- Job: lifts one corner of a toy quadcopter, turning anticlockwise seen from above.
- Datum: top face of the drive sleeve, on the rotor's axis; z up, in mm.
- Drive sleeve: Ø4.3 at the top, growing 0.6° per side downward; two flats over the top 5 mm, 3.4 apart at their foot and 3.3 at the top; a pilot in its end for one 1.7 x 6 pan-head screw.
- Room: a guard's crest from radius 69.5; a motor housing up to z -12.4 beyond radius 6; a fixed ring round the sleeve up to z -15.9.
- Duty: 0.5 N of lift at 5,000 rpm and 6.2 mN m; 16 mN m if the motor stalls.
- It strikes furniture now and then, and users replace it themselves.
- 200,000 a year.

Blades that hit furniture should bend and spring back, so this is moulded in polypropylene, gated on the hub's rim.

Three blades reach 65.5 mm from the axis, 4 mm short of the guard's crest. The high edge leads. The blade angle falls from about 20° near the root to about 16° at the tip, because the tip meets the air faster. The section is a thin cambered aerofoil, close to 1 mm thick at the root and 0.7 mm at the tip, with a rounded nose and a tail less than half as thick.

The bore has flats with 0.2 mm of play on the sleeve's, so the torque doesn't pass through the screw. The screw only clamps a 1.2 mm floor onto the sleeve's end, with its head sunk in a recess. Below the hub a slim stem runs down the sleeve to z -13.9. It keeps the propeller upright and stops 2 mm above the fixed ring.

The clockwise corners have the same sleeve and take this part's mirror image. Without a mark a user couldn't tell which is which, and one on the wrong corner pushes down and tips the craft over at take-off. So each blade has a raised A on top near its root, 3 mm high and 0.2 mm proud. A mirrored A still reads as an A, so the clockwise propeller's designer is asked for a B of the same size in its place; the instructions must show which corner takes which.

The part in CadQuery (millimetres):

```python
"""Propeller CCW. z = 0 is the hub's top, 2.8 above the brief's datum."""

import math
import cadquery as cq

HEIGHT = 84
DRAFT, SLIGHT = 1, 0.6
PLAY = 0.2  # between moulded pieces
SLEEVE_D = 4.3
SLEEVE_TOP = 81.2
SLEEVE_FLATS = 3.4
SLEEVE_FLAT_L = 5
HUB_D, HUB_H, STEM_D, STEM_L, RECESS_D, RECESS_DEPTH = 9.2, 4.2, 6.6, 16.7, 5.6, 1.6
PROP_SCREW_D = 1.7
BLADE_PLAN = [(2.5, 2.5), (64.8, 5.8), (65.4, -4.4), (16.6, -14.2), (9.2, -7.6), (3, -2.6)]
BLADE_NOSE_R = 4.5
BLADE_SECTIONS = [(0, 1, (9, 0), (-6, -2.7), (-21, -10.8)), (68, 0.7, (9, -1.2), (0, -2.5), (-9, -6.8))]  # radius, thickness, three points of the back
BLADE_FOIL = [(0, 0.4), (0.03, 0.68), (0.1, 0.92), (0.25, 1), (0.5, 0.85), (0.75, 0.65), (1, 0.45)]
BLADE_STATIONS, BLADE_TRIM = 5, 0.05  # the loft's sections, and how far they reach past the blade's outline
# The A on each blade: its middle, how far it stands proud, its outline and its eye
LETTER_AT, LETTER_PROUD = (12, -3), 0.2
LETTER = [(-1.4, -1.5), (-0.8, -1.5), (-0.54, -0.8), (0.54, -0.8), (0.8, -1.5), (1.4, -1.5), (0.3, 1.5), (-0.3, 1.5)]
LETTER_EYE = [(-0.36, -0.3), (0.36, -0.3), (0, 0.68)]


def tan(degrees):
    return math.tan(math.radians(degrees))


def pin(d, z0, z1, draft=0.0):
    """A round of diameter d at z0 that runs to z1, and grows on its way by the draft."""
    length, start, along = abs(z1 - z0), cq.Vector(0, 0, z0), cq.Vector(0, 0, 1 if z1 > z0 else -1)
    if draft:
        solid = cq.Solid.makeCone(d / 2, d / 2 + length * tan(draft), length, start, along)
    else:
        solid = cq.Solid.makeCylinder(d / 2, length, start, along)
    return cq.Workplane(obj=solid)


def blade_foil(share):
    """The aerofoil round an arc half a thickness under the blade's back, at that share of the way from the first section to the last."""
    (x0, thick0, *back0), (x1, thick1, *back1) = BLADE_SECTIONS
    root, nose, tip, corner = BLADE_PLAN[:4]
    x, thick = x0 + (x1 - x0) * share, thick0 + (thick1 - thick0) * share
    back = [
        cq.Vector(x, a[0] + (b[0] - a[0]) * share, a[1] + (b[1] - a[1]) * share - thick / 2)
        for a, b in zip(back0, back1)
    ]
    camber = cq.Edge.makeThreePointArc(*back)
    center, radius = camber.arcCenter(), camber.radius()
    front, rear = (
        a[1] + (b[1] - a[1]) * (x - a[0]) / (b[0] - a[0]) + trim
        for a, b, trim in ((root, nose, BLADE_TRIM), (corner, tip, -BLADE_TRIM))
    )
    top, bottom = [], []
    for along, depth in BLADE_FOIL:
        y = front + (rear - front) * along
        z = center.z + math.sqrt(radius ** 2 - (y - center.y) ** 2)
        top.append(cq.Vector(x, y, z + depth * thick / 2))
        bottom.append(cq.Vector(x, y, z - depth * thick / 2))
    return cq.Wire.assembleEdges([
        cq.Edge.makeSpline(top),
        cq.Edge.makeLine(top[-1], bottom[-1]),
        cq.Edge.makeSpline(bottom[::-1]),
        cq.Edge.makeLine(bottom[0], top[0]),
    ])


def blade_plan():
    root, nose, tip, corner, waist, heel = BLADE_PLAN
    return (
        cq.Workplane("XY", origin=(0, 0, -15))
        .moveTo(*heel)
        .lineTo(*root)
        .lineTo(*nose)
        .lineTo(*tip)
        .lineTo(*corner)
        .threePointArc(waist, heel)
        .close()
        .extrude(30)
        .edges("|Z")
        .edges(">Y")
        .fillet(BLADE_NOSE_R)
    )


def make_propeller_ccw():
    sleeve_top = SLEEVE_TOP - HEIGHT
    foils = [blade_foil(k / (BLADE_STATIONS - 1)) for k in range(BLADE_STATIONS)]
    blade = blade_plan().intersect(cq.Workplane(obj=cq.Solid.makeLoft(foils)))

    # tells the part from the clockwise propeller, which is to have a B
    letter = (
        cq.Workplane("XY", origin=(*LETTER_AT, -15))
        .polyline(LETTER)
        .close()
        .polyline(LETTER_EYE)
        .close()
        .extrude(30)
        .intersect(blade.translate((0, 0, LETTER_PROUD)))
    )
    blade = blade.union(letter)

    # its flats carry the torque, so that the thread-forming screw takes only the lift
    flat_y, flat_end = (SLEEVE_FLATS + PLAY) / 2, sleeve_top - SLEEVE_FLAT_L + 0.3
    flat = (
        cq.Workplane("YZ", origin=(-5, 0, 0))
        .polyline([
            (flat_y, flat_end),
            (5, flat_end),
            (5, sleeve_top),
            (flat_y - (sleeve_top - flat_end) * tan(SLIGHT), sleeve_top),
        ])
        .close()
        .extrude(10)
    )
    bore = (
        pin(SLEEVE_D + PLAY, sleeve_top, -STEM_L - 1, draft=SLIGHT)
        .cut(flat)
        .cut(flat.rotate((0, 0, 0), (0, 0, 1), 180))
    )

    part = (
        cq.Workplane("XZ")
        .polyline([
            (0, 0),
            (0, -STEM_L),
            (STEM_D / 2, -STEM_L),
            (STEM_D / 2 + (STEM_L - HUB_H) * tan(SLIGHT), -HUB_H - 1),
            (HUB_D / 2, -HUB_H),
            (HUB_D / 2, 0),
        ])
        .close()
        .revolve(360, (0, 0, 0), (0, 1, 0))
        .faces(">Z")
        .edges()
        .fillet(0.3)
    )
    for angle in (0, 120, 240):
        part = part.union(blade.rotate((0, 0, 0), (0, 0, 1), angle))
    return (
        part.cut(bore)
        .cut(pin(RECESS_D, -RECESS_DEPTH, 1, draft=5 * DRAFT))
        .cut(pin(PROP_SCREW_D + 0.2, 0, -HUB_H))
        .cut(pin(SLEEVE_D + 1, -STEM_L, -STEM_L + 0.4, draft=-45))
    )


result = make_propeller_ccw()
```
